To swap two SK40 tools of up to 4.5 kg at once, this arm swings 90° onto them, drops 115 mm, turns 180° and rises. Its 40 mm shaft stands midway between tool axes 500 mm apart, held by a cone clamp 65 mm across and 20 mm long that goes in from below; measured down from the spindle's nose, the holders' groove (floor 56.25 mm across, 3.8 mm wide) is centred at 11.1 mm, and their 63.55 mm flange, with a 16.1 mm drive slot, ends at 19.1 mm. Each jaw also houses a sprung 10 mm plunger, 18 mm down and 22 mm to the open side of the tool's axis, whose 6 mm tail runs back to a 10 mm lock pin 50 mm from the shaft's axis; a tool takes 140 N to pull from the magazine, coolant and chips reach the arm, and 120 are needed a year.

The arm swings onto its tools, so both jaws are open at the side, and they face opposite ways so that one swing fills both. In each jaw a 3.6 mm ridge enters the holder's groove and carries weight and pull. A key enters the drive slot to keep the tool from turning. It widens from 13 mm at its tip, so that it can swing in, to 15.9 mm at 30.7 mm from the tool's axis, where the slot's sides begin, and the reliefs beside it hold it to that width from there on. That leaves 0.1 mm a side, as the spindle's own 15.9 mm keys have. A 14 mm key would let the tool turn 2° either way, which is 1 mm at the slot, and it could land on those keys instead of seating. The play of jaw and swing still adds to the 0.1 mm, so I ask the spindle's designer for a 1 mm chamfer along the front edges of its keys, to lead the slot on.

I mill it from C45, 20.7 mm thick. Pushing a tool back up into the magazine bends it most, since the weight then adds to the magazine's hold, which I take as the same 140 N going in. At the first slot beside the hub that gives (140 + 44) x 180 / (52 x 20.7² / 6) = 9 MPa. That leaves room for eight through slots of 44 x 16 mm, which take weight off a part that starts and stops at every change. They keep to one side, 6 mm clear of the plunger's bore.

The hub is 87 mm across, which leaves 11 mm of wall round the cone clamp. Plunger, tail and lock pin run in bores inside the plate, so nothing stands out at the sides to catch chips.

The part in CadQuery (millimetres):

```python
"""Double arm."""

import cadquery as cq

ARM_R = 250
ARM_SHAFT_D = 40
ARM_Z = (-30, -9.3)
PLUNGER, PLUNGER_D, PLUNGER_L, PLUNGER_STROKE = (-22, ARM_R - 29.6, -18), 10, 40, 8.5  # the middle of its nose
PLUNGER_SPRING = dict(wire=1.4, outer=9.5, active_coils=17, free_length=58, fitted_length=42)
PLUNGER_TAIL = (6, 173.7)
LOCK_PIN = (-27.2, 42)
LOCK_PIN_D = 10
ARM_DOWEL = (4, 20)
SIDES = (-1, 1)
ARM_T = ARM_Z[1] - ARM_Z[0]


def level(z):
    """The horizontal sketch plane at a height."""
    return cq.Workplane("XY", origin=(0, 0, z))


def pair(body):
    """The body and its twin, half a turn about the shaft."""
    return body.union(body.rotate((0, 0, 0), (0, 0, 1), 180))


half = [(48, -110), (32, 70 - ARM_R), (32, 34 - ARM_R), (8, -ARM_R), (8, -46 - ARM_R), (-48, -46 - ARM_R)]
arm = (
    level(ARM_Z[0])
    .polyline(half + [(-x, -y) for x, y in half])
    .close()
    .extrude(ARM_T)
)
for r, x in ((4, 8), (35, 48)):  # the corners of the two ends
    arm = (
        arm.edges("|Z")
        .filter(lambda e: abs(abs(e.Center().x) - x) < 0.1 and abs(e.Center().y) > ARM_R + 45.9)
        .fillet(r)
    )
arm = arm.union(level(-40).circle(87 / 2).extrude(ARM_Z[1] + 40))

for d, top in ((63.7, -12.9), (56.5, ARM_Z[1])):  # the seat, and the ridge that enters the holder's groove
    seat = (
        level(ARM_Z[0])
        .moveTo(0, ARM_R - d / 2)
        .lineTo(-60, ARM_R - d / 2 - 10)
        .lineTo(-60, ARM_R + d / 2)
        .lineTo(0, ARM_R + d / 2)
        .threePointArc((d / 2, ARM_R), (0, ARM_R - d / 2))
        .close()
        .extrude(top - ARM_Z[0])
    )
    arm = arm.cut(pair(seat))

keys = (  # 13 wide at the tip, and 15.9 where the sides of the holder's slot begin
    level(ARM_Z[0])
    .polyline([(x, ARM_R + y) for x, y in ((25.6, -6.5), (33, -8.6), (33, 8.6), (25.6, 6.5))])
    .close()
    .extrude(ARM_T)
)
arm = arm.union(pair(keys))

reliefs = (  # beside the keys, which they trim to 15.9 wide
    level(ARM_Z[0])
    .pushPoints([(s * 28, s * ARM_R + y) for s in SIDES for y in (-12.55, 12.55)])
    .rect(16, 9.2)
    .extrude(ARM_T)
    .edges("|Z")
    .fillet(4.5)
)
windows = (
    level(ARM_Z[0])
    .pushPoints([(s * 11, s * y) for s in SIDES for y in (70, 102, 134, 166)])
    .rect(44, 16)
    .extrude(ARM_T)
    .edges("|Z")
    .fillet(7)
)
arm = arm.cut(reliefs).cut(windows)

arm = arm.cut(level(-40).circle(65 / 2).extrude(20))
arm = arm.cut(level(-20).circle((ARM_SHAFT_D + 0.05) / 2).extrude(20))

bore_r = PLUNGER_D / 2
tail_r = (PLUNGER_TAIL[0] + 0.5) / 2
bore_end = -PLUNGER_L - PLUNGER_SPRING["fitted_length"]
tail_end = -PLUNGER_TAIL[1] - PLUNGER_STROKE - 1.8
plunger_bore = (
    cq.Workplane("XY", origin=PLUNGER)
    .polyline([
        (0, tail_end),
        (tail_r, tail_end),
        (tail_r, bore_end - 3 * (1 - tail_r / bore_r)),  # the drill's point
        (bore_r, bore_end),
        (bore_r, 5),
        (0, 5),
    ])
    .close()
    .revolve(360, (0, 0, 0), (0, 1, 0))
)
arm = arm.cut(pair(plunger_bore))

plunger_pin = (
    level(ARM_Z[0])
    .center(PLUNGER[0] + PLUNGER_D / 2, PLUNGER[1] - PLUNGER_L + 10)
    .circle(ARM_DOWEL[0] / 2)
    .extrude(25)
)
lock_pin = level(ARM_Z[0]).center(*LOCK_PIN).circle(LOCK_PIN_D / 2).extrude(ARM_T)
arm = arm.cut(pair(plunger_pin)).cut(pair(lock_pin))

result = arm
```
